This cover closes a tape feeder's electronics bay; its top edge is the track for 8 mm tape with static-sensitive components. Places are (x forward, y up) from the sprocket's axis, depths from the back face, in mm. A bracket backs the bay at depth 4.5, x -344 to -234.5 and down to y -127.5. Its M2.5 bosses end at 12.5, at (-316, -60.9), (-255.5, -45.8), (-181, -27.2), (-336.5, -122) and (-243.5, -122). The body ends at 15; the board needs room to 13.5, and to 13.8 over its supply socket and capacitor, x -281 to -264, y -105 to -70. A label of 90.9 x 46.9, 0.1 thick, is glued on the outside. Leads run forward in the 15 mm under the track, above a film housing. The track climbs 14° to (-169.5, -19.2). Tape rises to its rear under 3 N. At the front, peeled film passes outside the tape, beyond 11.7, without touching it. A leaf spring enters behind, y -110 to -96, depth 5.4 to 6.2. 4,000 a year; tooling repaid in three.

Lid, tape track and film guide meet in this part, so I mould them in one piece; 12,000 covers in three years share the tool. The plastic is an antistatic PC-ABS, because the tape slides on it.

Panel and walls are 1.5 mm, which leaves the board its room to depth 13.5. A relief 0.3 mm deep gives the supply socket and capacitor theirs to 13.8; with the label's recess outside, the panel keeps 1.1 mm there. There are walls only at the rear, bottom and top. The sides toward the film housing stay open and let the leads through.

The top wall's rear corner has a radius of 17 mm, so the tape turns onto the track without a kink.

From x -174 forward the outside is sunk to depth 11.7 for the film. A fence 1.3 mm thick stands 3.5 mm above the track there and parts film from tape. The core that shapes the fence's back also shapes the top wall and its front end under it. With the 1° draft of the other outer faces these two would hold the core, an undercut of 0.13 mm over 7.2 mm of depth. So they taper 1° the other way under the fence, which takes 0.3 mm off them at depth 4.5: 0.25 mm for the two tapers and a little to spare. That alone would end the track too low, and the tape's end could catch where it goes on. The top wall therefore thickens by 0.3 mm toward the front, and a ramp about 2 mm long leads down to the face under the fence, so the tape also runs back freely.

The countersinks are 1.45 mm deep and would almost pierce the panel, so it thickens to 2.5 mm at the five screws. A slot in the rear wall lets the leaf spring in.

The part in FreeCAD (millimetres):

```python
"""Control cover. A tray over the board; its top wall is the rear half of the tape track."""

import FreeCAD as App
import Part
from FreeCAD import Vector
from math import atan2, cos, degrees, radians, sin, tan


def polar(r, angle, about=(0, 0)):
    return about[0] + r * cos(radians(angle)), about[1] + r * sin(radians(angle))


def heading(a, b):
    return degrees(atan2(b[1] - a[1], b[0] - a[0]))


def box(x0, v0, x1, v1, r=0):
    return [(x0, v0, r), (x1, v0, r), (x1, v1, r), (x0, v1, r)]


def anticlockwise(outline):
    area = sum(a[0] * b[1] - b[0] * a[1] for a, b in zip(outline, [*outline[1:], outline[0]]))
    return list(outline) if area > 0 else list(outline)[::-1]


def inset(outline, gap):
    """The outline that runs gap inside this one."""
    line = anticlockwise(outline)
    out = []
    for k, p in enumerate(line):
        come, go = heading(line[k - 1], p), heading(p, line[(k + 1) % len(line)])
        turn = (go - come + 180) % 360 - 180
        r = max(p[2] - (gap if turn > 0 else -gap), 0.6) if turn and len(p) > 2 and p[2] else 0
        out.append((*polar(gap / cos(radians(turn / 2)), come + turn / 2 + 90, p), r))
    return out


WIDTH = 15
CORE_DRAFT = 2.5
MOULD_DRAFT = 1
ROOT_R = 0.5
SMALL_ROOT_R = 0.4
CLEAR = {1.6: 1.8, 2: 2.2, 2.5: 2.7, 3: 3.2, 4: 4.3}
SUNK_HEAD = 2.24  # ISO 10642 head, in diameters
TRACK_ANGLE, TRACK_FROM = 14, (-170, -19.3)


def track(x, above=0):
    """The point of the sloping tape track at x."""
    return x, TRACK_FROM[1] + (x - TRACK_FROM[0]) * tan(radians(TRACK_ANGLE)) + above


def along_track(ends, sides, r):
    """A strip between two x, with its sides so far above the track."""
    return [(*track(x, above), r) for x, above, _ in box(ends[0], sides[0], ends[1], sides[1])]


CHANNEL = 3  # clear height for the tape and its pockets
REAR = -166
HOUSING_REAR, HOUSING_SPLIT, HOUSING_FRONT, HOUSING_BOTTOM = -344, -234.5, -169.5, -127.5
WALL, EDGE_R = 1.5, 0.7
DUCT = 15  # the strip of the cover that carries the leads over the film drive
TRACK_RISE = 0.3  # the top wall rises so much toward the front; under the fence the core takes it off again
CONTROL_COVER = [(HOUSING_REAR, HOUSING_BOTTOM, 1), (HOUSING_SPLIT, HOUSING_BOTTOM, 1), (*track(HOUSING_SPLIT, -DUCT), 12), (*track(HOUSING_FRONT, -DUCT), 1),
                 (*track(HOUSING_FRONT, TRACK_RISE), 1), (*track(HOUSING_REAR), 17)]
COVER_SCREWS = [track(-316, -5.2), track(-255.5, -5.2), track(-181, -5.2), (-336.5, -122), (-243.5, -122)]
BOSS_D, COVER_BOSS_W = 5, 12.5
FILM_WAY_X, FENCE_W = -174, (11.7, 13)  # the cover's front end is sunk for the film
FENCE = along_track((FILM_WAY_X + 1, REAR + 1.5), (-3, CHANNEL + 0.5), 1.2)  # the film takes a quarter turn and slides flat over it, with the tape behind it
# the core's room under the fence: a ramp, the end of the track and the front end
FENCE_ROOM = [track(FILM_WAY_X - 2, 4), track(FILM_WAY_X - 2, 0.4), track(FILM_WAY_X + 1), (*track(HOUSING_FRONT - TRACK_RISE), 1),
              track(HOUSING_FRONT - TRACK_RISE, -4), track(REAR, -4), track(REAR, 4)]
LABEL = box(-335.5, -115.5, -244, -68, 1.5)
LABEL_DEPTH = 0.1
BOARD = box(-324, -116, -241, -72, 2)
SOCKETS = {"handle": ("J5", -300), "encoder": ("J3", -286.5), "supply": ("J1", -274), "feed motor": ("J2", -260), "film motor": ("J4", -248)}  # x along its top edge
SUPPLY_RELIEF, SUPPLY_RELIEF_DEPTH = box(-7, -33, 10, 2, 1), 0.3  # in the cover, over the supply socket and its reservoir capacitor
DECK, NECK = 4.5, 3
PANEL_W = WIDTH - WALL
ARM_GAP = 0.2
ARM_T = 1.5
FACET = 0.7
ARM_W = NECK + ARM_GAP
ARM_FACE = ARM_W + ARM_T
LEAF = [(-399.5, -73.5, 1), (-393.5, -65, 1), (-381, -71.5, 5), (-326, -108.5, 2), (-332, -117.5, 2)]  # the leaf spring, which holds the arm of the tape's reel flat; from the sprocket's axis
LEAF_W = ARM_FACE + FACET
LEAF_T = 0.8


def profile(outline, w):
    """The wire of an outline at level w, with its corners rounded."""
    corners = anticlockwise(outline)
    points = [Vector(p[0], p[1], w) for p in corners]
    bends = []
    for k, p in enumerate(corners):
        r = p[2] if len(p) > 2 else 0
        corner = points[k]
        if not r:
            bends.append((corner,))
            continue
        back = (points[k - 1] - corner).normalize()
        ahead = (points[(k + 1) % len(points)] - corner).normalize()
        half = back.getAngle(ahead) / 2
        middle = (back + ahead).normalize()
        bends.append((corner + back * (r / tan(half)), corner + middle * (r / sin(half) - r), corner + ahead * (r / tan(half))))
    edges = []
    for k, bend in enumerate(bends):
        if len(bend) == 3:
            edges.append(Part.Arc(*bend).toShape())
        edges.append(Part.LineSegment(bend[-1], bends[(k + 1) % len(bends)][0]).toShape())
    return Part.Wire(edges)


def prism(outline, w0, w1, draft):
    """An outline extruded from level w0 to w1, narrowing by draft on the way."""
    far = inset(outline, abs(w1 - w0) * tan(radians(draft)))
    sections = [profile(outline, w0), profile(far, w1)]
    if w1 < w0:
        sections.reverse()
    return Part.makeLoft(sections, True, True)


def floors(piece, w):
    return [f for f in piece.Faces if f.BoundBox.ZMin > w - 0.01 and f.BoundBox.ZMax < w + 0.01]


def round_floor(room, w, radius=ROOT_R):
    """Rounds the end of a core at level w, along its walls, ribs and bosses."""
    return room.makeFillet(radius, [edge for face in floors(room, w) for edge in face.Edges])


def cored(outline, w0, w1, draft, radius):
    """As prism, with a rounded far end: the room that a core leaves."""
    return round_floor(prism(outline, w0, w1, draft), w1, radius)


def bosses(places, d, w0, w1, draft):
    """Round bosses that stand on w0 and are d across at w1, below it."""
    foot = d / 2 + (w0 - w1) * tan(radians(draft))
    return [Part.makeCone(d / 2, foot, w0 - w1, Vector(p[0], p[1], w1)) for p in places]


def blend_roots(piece, w, radius=ROOT_R):
    """Rounds the feet of the bosses and ribs that stand free on level w."""
    feet = [wire for face in floors(piece, w) for wire in face.Wires if not wire.isSame(face.OuterWire)]
    return piece.makeFillet(radius, [edge for foot in feet for edge in foot.Edges])


def countersinks(places, m, w0, w1):
    """Clearance holes from w0 to w1, sunk at w0 for ISO 10642 heads."""
    head, hole, way = SUNK_HEAD * m / 2, CLEAR[m] / 2, 1 if w1 > w0 else -1
    section = [(0, w0), (head, w0), (hole, w0 + way * (head - hole)), (hole, w1), (0, w1), (0, w0)]
    face = Part.Face(Part.makePolygon([Vector(r, 0, z) for r, z in section]))
    tool = face.revolve(Vector(0, 0, 0), Vector(0, 0, 1), 360)
    return [tool.translated(Vector(p[0], p[1], 0)) for p in places]


def cover_hollow():
    """The inside of the control cover; the film's way narrows the mouth of its duct."""
    room = prism(inset([(*CONTROL_COVER[0][:2], WALL + 1), (REAR, HOUSING_BOTTOM), track(REAR), CONTROL_COVER[-1]], WALL), DECK, PANEL_W, MOULD_DRAFT)
    room = room.cut(prism(along_track((FILM_WAY_X - WALL, REAR + 1), (-DUCT - 2, 0), 0), PANEL_W, FENCE_W[0] - WALL, MOULD_DRAFT))
    return round_floor(room, PANEL_W)


def cover_rooms():
    """What the mould's core forms in the control cover: its hollow, and the way through its wall for the leaf."""
    return [cover_hollow(), prism(inset(LEAF, -0.5), DECK, LEAF_W + LEAF_T + 0.3, CORE_DRAFT)]


cover = cored(CONTROL_COVER, DECK, WIDTH, MOULD_DRAFT, EDGE_R)
for room in cover_rooms():
    cover = cover.cut(room)
cover = cover.cut(cored(along_track((FILM_WAY_X, REAR), (-DUCT - 2, 2), 1), WIDTH, FENCE_W[0], MOULD_DRAFT, ROOT_R))
cover = cover.cut(prism(FENCE_ROOM, DECK, FENCE_W[0], MOULD_DRAFT))  # these faces taper the other way, so that the core draws
cover = cover.fuse(cored(FENCE, *FENCE_W, MOULD_DRAFT, 1)).removeSplitter()
cover = cover.multiFuse(bosses(COVER_SCREWS, BOSS_D - 0.5, PANEL_W, COVER_BOSS_W, 45)).removeSplitter()  # they follow the countersinks, for an even wall
cover = blend_roots(cover, PANEL_W, SMALL_ROOT_R)
for sink in countersinks(COVER_SCREWS, 2.5, WIDTH, COVER_BOSS_W):
    cover = cover.cut(sink)
cover = cover.cut(cored(LABEL, WIDTH, WIDTH - LABEL_DEPTH, 45, LABEL_DEPTH))
relief = cored(SUPPLY_RELIEF, PANEL_W, PANEL_W + SUPPLY_RELIEF_DEPTH, 45, ROOT_R)
cover = cover.cut(relief.translated(Vector(SOCKETS["supply"][1], BOARD[2][1], 0)))

result = cover
Part.show(result)
```
